- Passes torque from a reduction gear to a lead screw: 190 N m at most, slow, in both directions.
- Gear output: a 60 mm disc with eight M8 threads on a 42 mm circle, carried in a cross-roller bearing. The gear's fixed body starts 4 mm behind the disc's face.
- Screw end: a hexagon 18.9 mm across flats, from 25 to 2 mm ahead of that face. Under load the screw shifts 2 mm forward, and no axial force may reach the gear.
- Room: 72 mm bore, 29 mm long ahead of the face, fasteners included.
- Enclosed and greased. 40 a year.

The screw has to float, so the hub drives it through a plain hexagon bore of 19 mm, in which it can slide. With the screw shifted forward, 16 mm stays engaged, and 190 N m presses the flats with about 100 MPa on average. That calls for steel: 42CrMo4, turned, with the hexagon cut through.

Under torque the screw slides only against friction, and here the hub misses the brief. 190 N m on a mean lever of 3.6 mm puts 52 kN on the flats in all. At a friction of 0.1 to 0.15 the shifting screw drags the hub and the gear's output along with 5 to 8 kN, where none is allowed. No sliding drive brings this to nothing, and a ball spline, which rolls, takes another screw end and more than the 29 mm. So this need stays unmet, and the lead engineer has to choose before the hub is made. Either the gear is allowed to take the force, and its designer is asked for a cross-roller bearing rated for 8 kN along its axis, both ways; or the screw gets a ball spline in place of the hexagon, and the hub is drawn anew in a longer room. The first is simpler and leaves the hub as it is, but no such rating is settled for the gear yet.

The body is 20 mm thick. With 8 mm screw heads in front it uses 28 of the 29 mm. Eight M8 screws clamp it to the gear. At about 16 kN each and a friction of 0.15 they hold 400 N m, so none works in shear.

A rim, 3 mm deep, fits over the 60 mm disc and centres the hub, stopping 1 mm short of the gear's fixed body. The outside is 66 mm, which leaves 3 mm all round.

The model, in CadQuery:

```python
"""Drive hub. Z = 0 is its front face, 20 mm ahead of the gear disc's face; Z points toward the gear."""

from math import cos, radians, sin
import cadquery as cq

CLEAR = {4: 4.5, 5: 5.5, 6: 6.6, 8: 9, 10: 11}
LEAD_IN = 0.5
HEX_AF = 19
HUB_D = 66
HUB_T = 20
HUB_RIM = 3
GEAR_OUTPUT_D = 60
GEAR_OUTPUT_CIRCLE = 42
GEAR_ANGLES = [22.5 + 45 * k for k in range(8)]


def polar(circle, angles):
    return [(circle / 2 * cos(radians(a)), circle / 2 * sin(radians(a))) for a in angles]


hub = (
    cq.Workplane("XY")
    .circle(HUB_D / 2)
    .extrude(HUB_T + HUB_RIM)
    .cut(cq.Workplane("XY", origin=(0, 0, HUB_T)).circle(GEAR_OUTPUT_D / 2).extrude(HUB_RIM))
    .faces("<Z or >Z")
    .edges()
    .chamfer(LEAD_IN)
)
hub = hub.cut(cq.Workplane("XY").polygon(6, HEX_AF / cos(radians(30))).extrude(HUB_T))
hub = hub.cut(
    cq.Workplane("XY")
    .pushPoints(polar(GEAR_OUTPUT_CIRCLE, GEAR_ANGLES))
    .circle(CLEAR[8] / 2)
    .extrude(HUB_T)
)

result = hub
```
